- Stands off a 6 mm side plate from the track frame of a dredging robot. The gap between frame face and plate is 18 mm.
- It stands on the 8 mm frame and stays there when the side plate comes off.
- An M8 screw enters from the plate's side. Plain screws reach 14 mm in; those that also hold a lifting lug reach 9 mm.
- Worst load: the robot hangs on two lugs, one with only two of these pieces behind it. Each then takes 0.83 kN across its axis, 29 mm from the frame.
- Nothing may reach further than 14 mm from the screw's axis, where openings and another flange begin.
- Mud and water all round.
- 540 a year.

At 540 a year this should be one quick job on a bar lathe: turn, drill, tap, part off and face the other end. I use 304, which welds to the frame and needs no coating.

The length is the gap, 18 mm. Both ends are faced, because they set how flat the side plate lies.

The diameter is 20 mm. Lifting bends the boss at its weld with 825 N × 29 mm = 24 N·m. With the 8 mm thread taken out, the section modulus is 765 mm³, so the stress is 31 MPa. That leaves room for a jerk on the chain, and 4 mm to the nearest neighbour for the weld.

The M8 thread goes right through. A through hole is easier to tap, drains before welding, and suits both screw lengths. Either end can go to the frame, so nobody can weld it on the wrong way round. Small 0.4 mm chamfers take off the burrs.

CAD program (build123d, mm):

```python
"""Plate boss."""

from collections import namedtuple
from build123d import *

ZN = (0, 0, -1)
G14, G38, G12 = 13.16, 16.66, 20.96  # ISO 228 pipe threads
PITCH = {3: 0.5, 4: 0.7, 5: 0.8, 6: 1, 8: 1.25, 10: 1.5, 12: 1.75, G14: 1.337, G38: 1.337, G12: 1.814}
OUTER_A = 320
OUTER_T = 8
PLATE_A = 346
Bore = namedtuple("Bore", "at along d depth thread pitch sink ream", defaults=(0, 0, 0, False))


def tapped(at, along, d, thread, through=False, pitch=None):
    """A tapped hole: the tap passes a through hole by two pitches, and has three under it in a blind one."""
    pitch = pitch or PITCH[d]
    thread += 2.2 * pitch * through
    return Bore(at, along, d, round(thread + 3 * pitch, 1), round(thread, 1), pitch)


def plate_threads(points, d, t):
    return [tapped((*p, t), ZN, d, t, True) for p in points]


def tap_drill(hole):
    return round(hole.d - hole.pitch, 1)


def drill(holes):
    """Cuts drilled, tapped, reamed and countersunk holes into the part that is being built."""
    for hole in holes:
        r = (tap_drill(hole) if hole.thread else hole.d) / 2
        top = [(hole.sink / 2, 0), (hole.d / 2, (hole.sink - hole.d) / 2)] if hole.sink else [(hole.d / 2, 0)]
        step = [(hole.d / 2, hole.thread), (r, hole.thread)] if hole.thread else []
        face = Face(Wire.make_polygon([(x, 0, z) for x, z in [(0, 0), *top, *step, (r, hole.depth), (0, hole.depth + 0.6 * r)]]))
        add(Plane(hole.at, z_dir=hole.along).location * Solid.revolve(face, 360, Axis.Z), mode=Mode.SUBTRACT)


def outline(points, plane=Plane.XY, soften=fillet):
    """A closed sketch through the points; a third number rounds that corner."""
    with BuildSketch() as sketch:
        with BuildLine():
            Polyline([p[:2] for p in points], close=True)
        make_face()
        for x, y, size in (p for p in points if len(p) > 2):
            soften(sketch.vertices().sort_by_distance((x, y, 0))[0], size)
    face = sketch.sketch.face()
    return plane * (face if face.normal_at().Z > 0 else -face)


def section(points):
    """The half section (radius, z) of a turned piece; a third number chamfers that corner."""
    return outline(points, Plane.XZ, chamfer)


BOSS_D, BOSS_L = 20, PLATE_A - OUTER_A - OUTER_T
BOSS_HOLES = plate_threads([(0, 0)], 8, BOSS_L)

with BuildPart() as boss:
    revolve(section([(0, 0), (BOSS_D / 2, 0, 0.4), (BOSS_D / 2, BOSS_L, 0.4), (0, BOSS_L)]), Axis.Z)
    drill(BOSS_HOLES)

result = boss.part
```
